On each rear arm of a folding drone, this piece carries the clip that holds the folded front arm beside it; the clip lets go at about 40 N, pulled straight off its post. From the middle of the underside of two clamp blocks, 54 mm wide across the arm, four M5 screws go in from below at 38 mm each way along the arm and 21 mm each way across it, and the clip's post needs an M5 screw 40.4 mm above that underside, on an upright face 35 mm out to one side; blocks and controller fill the first 27 mm. One of the two arms also has a range radar hung underneath, 21 mm out on the same side, with M4 screws 44 mm apart along the arm and a 7.5 mm lead boss pointing up; 300 a year, outdoors.

A flat face under the clamps and an upright face beside them make an angle, so one bend in 1.52 mm 5052-H32 does the job. At 300 a year, laser and brake need no tooling.

The foot is 87 mm long, enough for bolts 76 mm apart, and shares the clamps' own bolts. The upright clears clamps and controller by 6.5 mm. It tapers from 87 mm wide at the bend to a rounded 18 mm tip round the post's screw, as the bending moment falls toward the top.

At 40 N the bend sees 40 x 40.4 = 1.6 N m on 87 x 1.52 mm: 48 MPa, against 160 at yield.

Every piece gets the radar's two M4 holes and an 8 mm hole for its lead, so one piece serves both arms. It is tumbled, since hands meet its edges, and anodised.

CAD program (FreeCAD, mm):

```python
"""Arm rest."""

import math
import FreeCAD as App
import Part
from FreeCAD import Vector

CLEAR = {2.5: 2.9, 3: 3.4, 4: 4.5, 5: 5.5, 6: 6.6}
SHEET_T = 1.52
BEND_R = 1.6
CLAMP_L = 54
CLAMP_PITCH = 42
REST_L, REST_OUT, REST_POST_Z, REST_TIP, GROUND_RADAR_Y = 87, 35, 40.4, 9, 21
ESC_CLAMPS = 38
RADAR_SCREWS = 44


def pairs(x, y):
    return [(i * x, j * y) for i in (-1, 1) for j in (-1, 1)]


def bent_section(path, x, t=SHEET_T, r=BEND_R):
    """The section of a sheet whose outer face follows path; the metal lies to the left of it, and every bend is square."""
    path = [Vector(x, y, z) for y, z in path]
    steps = [(b - a).normalize() for a, b in zip(path, path[1:])]
    lefts = [Vector(0, -s.z, s.y) * t for s in steps]
    shifts = [lefts[0], *(a + b for a, b in zip(lefts, lefts[1:])), lefts[-1]]
    other = [p + s for p, s in zip(path, shifts)]
    edges = [Part.LineSegment(path[0], other[0]), Part.LineSegment(path[-1], other[-1])]
    for points, left_r, right_r in ((path, r + t, r), (other, r, r + t)):
        start = points[0]
        for p, a, b in zip(points[1:], steps, steps[1:]):
            bend = left_r if a.cross(b).x > 0 else right_r
            centre = p + (b - a) * bend
            middle = centre + (a - b) * (bend / math.sqrt(2))
            edges.append(Part.LineSegment(start, p - a * bend))
            edges.append(Part.Arc(p - a * bend, middle, p + b * bend))
            start = p + b * bend
        edges.append(Part.LineSegment(start, points[-1]))
    return Part.Face(Part.Wire(Part.sortEdges([e.toShape() for e in edges])[0]))


def make_arm_rest():
    """Lies under a rear arm's controller clamps at z = 0. Its upright carries the folded front arm's clip."""
    top, shoulder = REST_POST_Z + REST_TIP, 8
    section = bent_section([(-CLAMP_L / 2, -SHEET_T), (REST_OUT, -SHEET_T), (REST_OUT, shoulder)], -REST_L / 2)
    rest = section.extrude(Vector(REST_L, 0, 0))

    corners = [(-REST_L / 2, shoulder), (REST_L / 2, shoulder), (REST_TIP, top), (-REST_TIP, top)]
    outline = Part.makePolygon([Vector(x, REST_OUT, z) for x, z in corners + corners[:1]])
    upright = Part.Face(outline).extrude(Vector(0, -SHEET_T, 0))
    tips = [e for e in upright.Edges if e.CenterOfMass.z > top - 0.01 and abs(e.Length - SHEET_T) < 0.01]
    upright = upright.makeFillet(REST_TIP, tips)
    rest = rest.fuse(upright).removeSplitter()

    def hole(x, y, radius):
        return Part.makeCylinder(radius, SHEET_T + 2, Vector(x, y, -SHEET_T - 1))

    holes = [Part.makeCylinder(CLEAR[5] / 2, SHEET_T + 2, Vector(0, REST_OUT + 1, REST_POST_Z), Vector(0, -1, 0))]
    holes += [hole(x, y, CLEAR[5] / 2) for x, y in ESC_HOLES]
    holes.append(hole(0, GROUND_RADAR_Y, 4))
    holes += [hole(x, GROUND_RADAR_Y + y, CLEAR[4] / 2) for x, y in along_x(RADAR_SCREWS)]
    return rest.cut(holes)


def along_x(pitch):
    return [(-pitch / 2, 0), (pitch / 2, 0)]


ESC_HOLES = pairs(ESC_CLAMPS, CLAMP_PITCH / 2)

result = make_arm_rest()
Part.show(result)
```
